Inside a boat's thruster duct, this part holds a flooded outer-rotor motor and the bearings of its shaft. Z runs aft from the duct's lip, in mm.

- Duct: bore 83.7 up to a step at Z 40, then 82. Four radial M3 screws come through its wall at Z 34.
- Bearings: 19 x 6 from Z 31, which takes thrust both ways, and 14 x 4 ending at Z 80.
- Motor stator: bore 17, from Z 47 to 75, bonded on. Three 3.7 mm cores reach it at a radius of 14.5, 24 degrees apart.
- The propeller's hub turns from Z 41 aft, with a bore of 44.1. Fishing line must be kept out.
- A nose cone of diameter 48 ends at Z 28, on two M3 at a radius of 16.
- Thrust 140 N, 220 in bursts; torque 1.8 N m.
- Water must flow past it, fresh or salt. 400 a year.

Both bearings must share one axis, so a single piece carries them: a hub with a tube, turned from 6061 bar and then milled to four arms. It is anodised against the water.

Arms 7 wide block about 14 % of the passage. They are 12 deep along the thrust; in bursts, 55 N on each bends it with under 6 MPa at the hub.

Ahead thrust pulls the arms off the duct's step, so the four screws carry it in shear. The front bearing sits between a shoulder and a circlip groove. The groove's wall bears 220 N with about 7 MPa.

The tube is 16.95 across for the stator. Round the rear bearing it is still 1.5 thick. A spigot of 43.7 reaches 2 mm into the propeller's hub. Common fishing line is 0.25 to 0.4 thick and would pass the gap of 0.55 round a spigot of 43; this one leaves 0.2. Braid thinner than that can still get in, and has to be cleared out by hand. The cores are potted in three holes of 4.5.

The part in CadQuery (millimetres):

```python
"""Stator base."""

import math
import cadquery as cq

HUB_D, BASE_Z, BASE_T, ARM_W, ARM_D, BASE_SPIGOT_D, BASE_SPIGOT_L = 48, 28, 12, 7, 83.5, 43.7, 3
TUBE_D, TUBE_SHOULDER_D, TUBE_BORE, TUBE_END_Z = 16.95, 20, 12, 80
NOSE_SCREW_R = 16
NOSE_SCREW_ANGLE = 135
FRONT_BEARING, REAR_BEARING, SEAT_GRIP = (6, 19, 6), (8, 14, 4), 0.01
FRONT_BEARING_Z, REAR_BEARING_Z = BASE_Z + 3, TUBE_END_Z - REAR_BEARING[2]
CIRCLIP_GROOVE = 20
CIRCLIP_GROOVE_W = 1.1
STATOR_Z = 47
LEAD_R, LEAD_SPREAD, LEAD_HOLE_D = 14.5, 24, 4.5


def polar(radius, count, start=0):
    return [(radius * math.cos(a), radius * math.sin(a)) for a in (math.radians(start + 360 * k / count) for k in range(count))]


ARM_SCREW_Z = BASE_Z + BASE_T / 2
NOSE_SCREWS = polar(NOSE_SCREW_R, 2, NOSE_SCREW_ANGLE)
LEAD_HOLES = [polar(LEAD_R, 1, 45 + k * LEAD_SPREAD)[0] for k in (-1, 0, 1)]
FRONT_SEAT_D, REAR_SEAT_D = FRONT_BEARING[1] - SEAT_GRIP, REAR_BEARING[1] - SEAT_GRIP
CIRCLIP_Z, SHOULDER_Z = FRONT_BEARING_Z - CIRCLIP_GROOVE_W, FRONT_BEARING_Z + FRONT_BEARING[2]


def stator_base_blank():
    """The stator base as it leaves the lathe."""
    top, front, rear, groove = BASE_Z + BASE_T, FRONT_SEAT_D / 2, REAR_SEAT_D / 2, CIRCLIP_GROOVE / 2
    corners = [
        (front + 0.3, BASE_Z), (ARM_D / 2, BASE_Z), (ARM_D / 2, top), (BASE_SPIGOT_D / 2, top), (BASE_SPIGOT_D / 2, top + BASE_SPIGOT_L),
        (TUBE_SHOULDER_D / 2, top + BASE_SPIGOT_L), (TUBE_SHOULDER_D / 2, STATOR_Z), (TUBE_D / 2, STATOR_Z), (TUBE_D / 2, TUBE_END_Z - 0.5),
        (TUBE_D / 2 - 0.5, TUBE_END_Z), (rear + 0.3, TUBE_END_Z), (rear, TUBE_END_Z - 0.3), (rear, REAR_BEARING_Z), (TUBE_BORE / 2, REAR_BEARING_Z),
        (TUBE_BORE / 2, SHOULDER_Z), (front, SHOULDER_Z), (front, FRONT_BEARING_Z), (groove, FRONT_BEARING_Z), (groove, CIRCLIP_Z), (front, CIRCLIP_Z),
        (front, BASE_Z + 0.3),
    ]
    return cq.Workplane("XZ").polyline(corners).close().revolve(360, (0, 0, 0), (0, 1, 0))


def spider(height):
    """Hub and arms, seen along the shaft."""
    reach = HUB_D / 2 + 1
    return (
        cq.Workplane("XY")
        .circle(HUB_D / 2)
        .extrude(height)
        .union(cq.Workplane("XY").rect(ARM_D + 10, ARM_W).extrude(height))
        .union(cq.Workplane("XY").rect(ARM_W, ARM_D + 10).extrude(height))
        .edges("|Z")
        .edges(cq.selectors.BoxSelector((-reach, -reach, -1), (reach, reach, height + 1)))
        .fillet(4.5)
    )


base = stator_base_blank().intersect(spider(TUBE_END_Z + 1))

# the cores are potted in these
base = base.cut(cq.Workplane("XY").pushPoints(LEAD_HOLES).circle(LEAD_HOLE_D / 2).extrude(TUBE_END_Z))

screw_hole = cq.Workplane("XY").circle(1.5).extrude(8).union(cq.Workplane("XY").circle(1.25).extrude(10))
for x, y in NOSE_SCREWS:
    base = base.cut(screw_hole.translate((x, y, BASE_Z)))

arm_screw_hole = screw_hole.rotate((0, 0, 0), (0, 1, 0), -90).translate((ARM_D / 2, 0, ARM_SCREW_Z))
for k in range(4):
    base = base.cut(arm_screw_hole.rotate((0, 0, 0), (0, 0, 1), 90 * k))

result = base
```
